A dispensing machine's table axis and bridge need a common flat seat that a welded cabinet can't give.

Datum: cabinet centre line (x) and front face (y).
- Top 20 mm above four cabinet pads at (±300, 280 and 580), each with an M8 thread.
- Table axis: body 124 wide, y = 95 to 741. M6 threads in its underside at x = ±47, y = 155, 395, 635; 6 mm dowels at (-47, 215) and (-47, 575).
- Bridge columns with gussets: x = ±(294 to 345), y = 629 to 716. M8 threads in their feet at x = ±307 and ±332.5, y = 643 and 702; 6 mm dowels at (±332.5, 672.5). Bridge and head weigh 35 kg.
- Cables pass down at (-84, 690) and (0, 695).
- Four looms cross at this height at x = 175 to 250, up to y = 230. An earth lead passes at (-200, 212); cables and air tubes pass at x = 185 to 357, from y = 722 back.
- Room: y = 60 to 758; 717 mm wide from y = 190 back, 560 mm between the legs ahead of that.
- 200 a year.

Flatness decides the material. I take 20 mm ground 6061 tooling plate, whose faces need no milling; only the outline and holes are cut, on a vacuum table. The plate weighs about 21 kg.

The bridge stands some 92 mm behind the rear pads. The plate can tilt over these, and the front pads hold it 300 mm further on, so 343 N there bends the 700 x 20 mm section by 343 x 92² x (300 + 92) / (3 x 69,000 x 467,000) = 0.012 mm, which is still small.

The plate is 700 mm wide only from y = 235 back, where columns and pads need it. Ahead of that a tongue 240 mm wide carries the table axis and leaves the looms their way. A short tongue at the rear supports the other end of the axis.

The M8 heads over the pads are sunk 10 mm. Shims fill the gaps at the pads before these screws are tightened, or they would bend the plate to the welded frame. Columns and axis are bolted from below. Each column has one reamed dowel hole. The axis has a hole and a slot, so the second dowel sets direction without fighting the first. The plate is anodised.

CAD program (OpenSCAD, mm):

```openscad
// Base plate.

$fn = 96;
eps = 0.01;

// The two values that lie half to each side of about.
function pm(half, about = 0) = [about - half, about + half];

function grid(first, second) = [for (a = first, b = second) [a, b]];

CLEAR_6 = 6.6;
CLEAR_8 = 9;
SINK_D_8 = 14;
LEAD_IN = 0.5;
DOWEL_FLOAT = 2;
BASE_T = 20;
BED_Y = [280, 580];
PAD_POINTS = grid(pm(300), BED_Y);
BIG_HEIGHT = 31;
BIG_WALL = [66, 9, 34];
BODY_L = 646;
CHANNEL_Z = 22;
SCREW_Z = CHANNEL_Z + BIG_HEIGHT;
UNDER_HOLES = grid([60, 300, 540], pm(47));
UNDER_DOWELS = grid([120, 480], [47]);
LEAD_OUT = 600;
COVER_Z = SCREW_Z + BIG_WALL[2];
Y_FRONT = 95;
BEAM_Y = 716;
COLUMN_T = 25;
GUSSET_FOOT = 26;
COLUMN_FEET = [14, COVER_Z - 14];
LEDGE = 3;
COLUMN_IN = BODY_L / 2 - LEDGE;
COLUMN_X = COLUMN_IN + COLUMN_T / 2;
GUSSET_X = COLUMN_IN - GUSSET_FOOT / 2;
BASE_HALF = 350;
BASE_Y = [80, 745];
BASE_NECK = 120;
BASE_WAIST = 235;
BASE_WINDOWS = [[-84, Y_FRONT + 595], [0, Y_FRONT + LEAD_OUT]];  // cable ways

// Points of the arc that rounds corner b, between its neighbours a and c.
function corner_arc(a, b, c, radius) =
    let (
        u = (a - b) / norm(a - b),
        v = (c - b) / norm(c - b),
        half = acos(u * v) / 2,
        centre = b + (u + v) / norm(u + v) * radius / sin(half),
        start = b + u * radius / tan(half) - centre,
        from = atan2(start[1], start[0]),
        sweep = (180 - 2 * half) * sign(cross(b - a, c - b)),
        steps = ceil($fn * abs(sweep) / 360)
    )
    [for (i = [0 : steps])
        centre + radius * [cos(from + sweep * i / steps), sin(from + sweep * i / steps)]];

// A profile through rounded corners (a, b, radius).
module outline(points) {
    n = len(points);
    xy = [for (p = points) [p[0], p[1]]];
    polygon([for (i = [0 : n - 1])
        each corner_arc(xy[(i + n - 1) % n], xy[i], xy[(i + 1) % n], points[i][2])]);
}

// Holes down from the top face, z = 0.
module drill(points, d, depth) {
    for (p = points)
        translate([p[0], p[1], -depth])
            cylinder(d = d, h = depth + eps);
}

// A seat or dowel hole with its lead-in.
module bore(points, d, depth, lead = LEAD_IN) {
    drill(points, d, depth);
    for (p = points)
        translate([p[0], p[1], -lead])
            cylinder(r1 = d / 2, r2 = d / 2 + lead + eps, h = lead + eps);
}

// A reamed hole for the first dowel and, along the axis that lies nearest to their line, a slot for the second.
module dowel_seats(points, d, depth) {
    first = points[0];
    second = points[1];
    along_y = abs(second[1] - first[1]) > abs(second[0] - first[0]);
    bore([first], d, depth);
    translate([second[0], second[1], -depth])
        rotate(along_y ? 90 : 0)
            linear_extrude(depth + eps)
                hull()
                    for (x = pm(DOWEL_FLOAT / 2))
                        translate([x, 0]) circle(d = d);
}

module counterbore(points, clear_d, sink_d, sunk, through) {
    drill(points, clear_d, through);
    drill(points, sink_d, sunk);
}

BASE_COLUMNS = grid(concat(pm(COLUMN_X), pm(GUSSET_X)), [for (y = COLUMN_FEET) BEAM_Y - y]);
BASE_DOWELS = grid(pm(COLUMN_X), [BEAM_Y - COVER_Z / 2]);
BASE_MODULE = [for (p = UNDER_HOLES) [p[1], Y_FRONT + p[0]]];

module base_plate() {
    side = [
        [BASE_NECK, BASE_Y[0], 10],
        [BASE_NECK, BASE_WAIST, 30],
        [BASE_HALF, BASE_WAIST, 10],
        [BASE_HALF, BEAM_Y + 4, 4],
        [BASE_NECK, BEAM_Y + 4, 14],
        [BASE_NECK, BASE_Y[1], 10]
    ];
    other_side = [for (i = [len(side) - 1 : -1 : 0]) [-side[i][0], side[i][1], side[i][2]]];
    through = BASE_T + eps;

    difference() {
        translate([0, 0, -BASE_T])
            linear_extrude(BASE_T)
                outline(concat(side, other_side));
        counterbore(PAD_POINTS, CLEAR_8, SINK_D_8, 10, through);
        drill(BASE_COLUMNS, CLEAR_8, through);
        drill(BASE_MODULE, CLEAR_6, through);
        bore(BASE_DOWELS, 6, through);
        dowel_seats([for (p = UNDER_DOWELS) [-p[1], Y_FRONT + p[0]]], 6, through);
        drill(BASE_WINDOWS, 24, through);
    }
}

base_plate();
```
